Please design the impeller that moves cooling air through the base of a bench stirrer. It rides on the lower end of the motor shaft, so it turns at up to 1,500 rpm with the stirrer.

Take the shaft's lower shoulder as zero and measure down.

- The shaft is 5 across with a flat 2 from its axis. The shoulder is 6 across, and a retaining clip sits 7.5 down.
- The motor's bearing housing, 16 across, ends 1.5 above the shoulder.
- The enclosure floor is 11 down. Nine slots, 44 × 2, under the shaft let air in.
- A circuit board lies 30 above the shoulder, its edge 33 from the axis, and its components hang down from it.

The air is up to about 70 °C, with mains wiring nearby, and the part should be quiet. It is pushed on by hand from below. Quantity: 20,000 a year.

Air enters below the shaft and has to leave sideways, so this is a radial impeller. Seven straight blades throw the air outward. At 56 across the tips stay 5 mm outside the circuit board's edge in plan, clear of its hanging components, and reach only π × 0.056 × 25 = 4.4 m/s, which is slow enough to be quiet.

It is moulded in PA6 V0, which stands 70 °C and is flame-retardant beside mains wiring. The blades are 1.5 mm thick, and a web 28 across and 1.5 thick joins them on the motor side. Below it the centre stays open to the incoming air.

The hub is 7.5 long and fills the space between shoulder and clip. Its bore is 5.1, with a flat 2 from the axis that carries the torque. Two crush ribs, 120° either side of the flat, press the shaft against it and take out rattle. A plain 4.9 bore would do both too, but it can't be pushed on by hand: 0.1 mm on 5 mm presses the hub on the shaft with about 9 MPa when the nylon is moist and 24 MPa when it is dry, and over 118 mm² at a friction of 0.25 that takes roughly 250 to 700 N.

The ribs are 2 mm long at the clip end, rounded to a 0.5 radius and 0.1 proud of the bore, so they bite 0.05 into the fit. Their upper ends are chamfered, so that the shaft's end and its clip groove flatten them and don't shave them off. That leaves 1.8 mm of full rib, flattened about 0.4 wide. Where dry nylon yields, at about 80 MPa, each rib presses with 0.4 × 1.8 × 80 = 58 N, and the flat bears as much again. The push is then 3 × 58 × 0.25 = 44 N, which a hand can give. 3.5 mm remain above the floor.

The part in CadQuery (millimetres):

```python
"""Fan. z = 0 is the hub's lower end, at the clip; z points up, and the shaft's shoulder is at z = 7.5."""

from math import radians, sqrt, tan
import cadquery as cq

DRAFT = 2
SHAFT_D = 5
SHAFT_FLAT = 2
FAN_D = 56
FAN_H = 7.5
FAN_PLAY = 0.1
RIB_R = 0.5
RIB_L = 2
RIB_BITE = 0.05
LEAD_IN = 0.2
BLADES = 7
slant = lambda angle: tan(radians(angle))


def flatted(d, flat_at):
    """The section of a shaft with a flat toward +x."""
    half = sqrt((d / 2) ** 2 - flat_at**2)
    return cq.Workplane("XY").moveTo(flat_at, -half).threePointArc((-d / 2, 0), (flat_at, half)).close()


# hub and disc
web_z = FAN_H - 1.5
fan = (
    cq.Workplane("XZ")
    .polyline(
        [
            (0, 0),
            (8.6 / 2, 0),
            (8.6 / 2 + web_z * slant(1), web_z),
            (FAN_D / 4, web_z),
            (FAN_D / 4 + 1.5 * slant(DRAFT), FAN_H),
            (0, FAN_H),
        ]
    )
    .close()
    .revolve(360, (0, 0, 0), (0, 1, 0))
)

# blades, narrower toward the bottom
inset = FAN_H * slant(1)
blade = (
    cq.Workplane("XY")
    .center(FAN_D / 4 + 1.5, 0)
    .rect(FAN_D / 2 - 3 - 2 * inset, 1.5 - 2 * inset)
    .workplane(offset=FAN_H)
    .rect(FAN_D / 2 - 3, 1.5)
    .loft(ruled=True)
)
for i in range(BLADES):
    fan = fan.union(blade.rotate((0, 0, 0), (0, 0, 1), i * 360 / BLADES))

# bore, with two crush ribs at the clip end that press the shaft against the flat
bore = flatted(SHAFT_D + FAN_PLAY, SHAFT_FLAT).extrude(FAN_H)
rib = (
    cq.Workplane("XY")
    .center(SHAFT_D / 2 - RIB_BITE + RIB_R, 0)
    .circle(RIB_R)
    .extrude(RIB_L)
    .faces(">Z")
    .chamfer(LEAD_IN)
)
for angle in (120, 240):
    bore = bore.cut(rib.rotate((0, 0, 0), (0, 0, 1), angle))
fan = fan.cut(bore)

result = fan
```
